The stacking head of a robot cell tips through 90 degrees on a shaft. Two of these parts join the head's flat plate to the shaft.

1. Datum: the shaft's axis.
2. The shaft is 20 mm in diameter. It has a 6 mm key, 20 mm long, which stands 2.5 mm proud.
3. An M6 thread crosses the shaft at 90 degrees to the key. Its screw comes from the side away from the plate.
4. The plate's back lies 40 mm from the axis. It has two 6.6 mm holes, 45 mm either side of the axis.
5. Torque: up to 30 N m on each part, reversing every 10 s.
6. The head must not slide along the shaft.

Annual need: 120 pieces.

Torque that reverses every cycle would work a clamp loose, so the key carries it. The bracket is milled from 20 mm 6061-T6 plate, with a 20 mm bore and a broached keyway. Its thickness matches the key's length.

At 30 N m the key pushes with 30 / 0.010 = 3,000 N. On about 14 x 2.5 mm of straight flank this is 86 MPa, well below the alloy's yield.

An M6 screw through the 10 mm wall opposite the plate enters the shaft's cross thread. It fixes the bracket along the shaft and draws it tight.

The foot is 114 mm wide, with two M6 threads 90 mm apart and 17 mm deep. The torque loads each by 30 / 0.09 = 333 N. From the foot the outline tapers to 28 mm behind the shaft, since little load remains there and the part swings with the head.

The model, in build123d:

```python
"""Head bracket."""

from build123d import *

SIDES = (-1, 1)
PITCH = {3: 0.5, 4: 0.7, 5: 0.8, 6: 1, 8: 1.25, 10: 1.5, 12: 1.75, 24: 3}  # ISO metric coarse
CLEAR = {3: 3.4, 4: 4.5, 5: 5.5, 6: 6.6, 8: 9, 10: 11, 12: 13.5, 24: 26}  # ISO 273 medium
KEY_PROUD = {5: 2, 6: 2.5, 8: 3, 10: 3, 12: 3}  # DIN 6885: a key of this width stands so far out of its shaft
KEY_W = 6
SHAFT_D = 20
HEAD_OFF = 40
HEAD_BRACKET_T = 20
HEAD_BOLTS = 90
X = Vector(1, 0, 0)
Z = Vector(0, 0, 1)
CUT = Mode.SUBTRACT


def at(x=0, y=0, z=0, up=Z, along=None):
    """A place whose z points along up; on an upright face its y points to the ceiling."""
    if along is None:
        along = X if abs(up.Z) > 0.5 else Z.cross(up)
    return Location(Plane((x, y, z), x_dir=along, z_dir=up))


def grid(dx, dy, x=0, y=0):
    """The corners of a rectangle about (x, y); two points if a side is 0."""
    return sorted({(x + i * dx / 2, y + j * dy / 2) for i in SIDES for j in SIDES})


def disc(d, z0, z1, points=((0, 0),), face=Location(), mode=Mode.ADD):
    with Locations(*[face * Pos(x, y, (z0 + z1) / 2) for x, y in points]):
        Cylinder(d / 2, abs(z1 - z0), mode=mode)


def prism(corners, z0, z1, r=0, face=Location(), mode=Mode.ADD):
    if sum(a[0] * b[1] - a[1] * b[0] for a, b in zip(corners, corners[1:] + corners[:1])) < 0:
        corners = corners[::-1]
    with BuildSketch(mode=Mode.PRIVATE) as outline:
        Polygon(*corners, align=None)
        if r:
            fillet(outline.vertices(), r)
    extrude(face * Pos(0, 0, z0) * outline.sketch, z1 - z0, mode=mode)


def holes(d, points, depth, face=Location()):
    """Holes from a face into the metal; on the default face they rise from a plate's underside."""
    disc(d, 0, depth, points, face, CUT)


def tapped(m, points, depth, face=Location()):
    """Blind threads, drilled three pitches deeper."""
    holes(m, points, depth, face)
    holes(round(m - PITCH[m], 1), points, depth + 3 * PITCH[m], face)


def keyway_top(bore, key):
    return bore / 2 + KEY_PROUD[key] + 0.3


def keyway(bore, key, z0, z1, turn=0):
    top = keyway_top(bore, key)
    prism([(0, -key / 2), (top, -key / 2), (top, key / 2), (0, key / 2)], z0, z1, face=Rot(0, 0, turn), mode=CUT)


h = HEAD_BOLTS / 2 + 12
with BuildPart() as bracket:
    prism([(-HEAD_OFF, -h), (-14, -h), (20, -14), (20, 14), (-14, h), (-HEAD_OFF, h)], 0, HEAD_BRACKET_T, 4)
    holes(SHAFT_D, [(0, 0)], HEAD_BRACKET_T)
    keyway(SHAFT_D, KEY_W, 0, HEAD_BRACKET_T, 90)
    holes(CLEAR[6], [(0, HEAD_BRACKET_T / 2)], 20, at(up=X))
    tapped(6, grid(HEAD_BOLTS, 0, 0, HEAD_BRACKET_T / 2), 17, at(-HEAD_OFF, up=X))

result = bracket.part
```
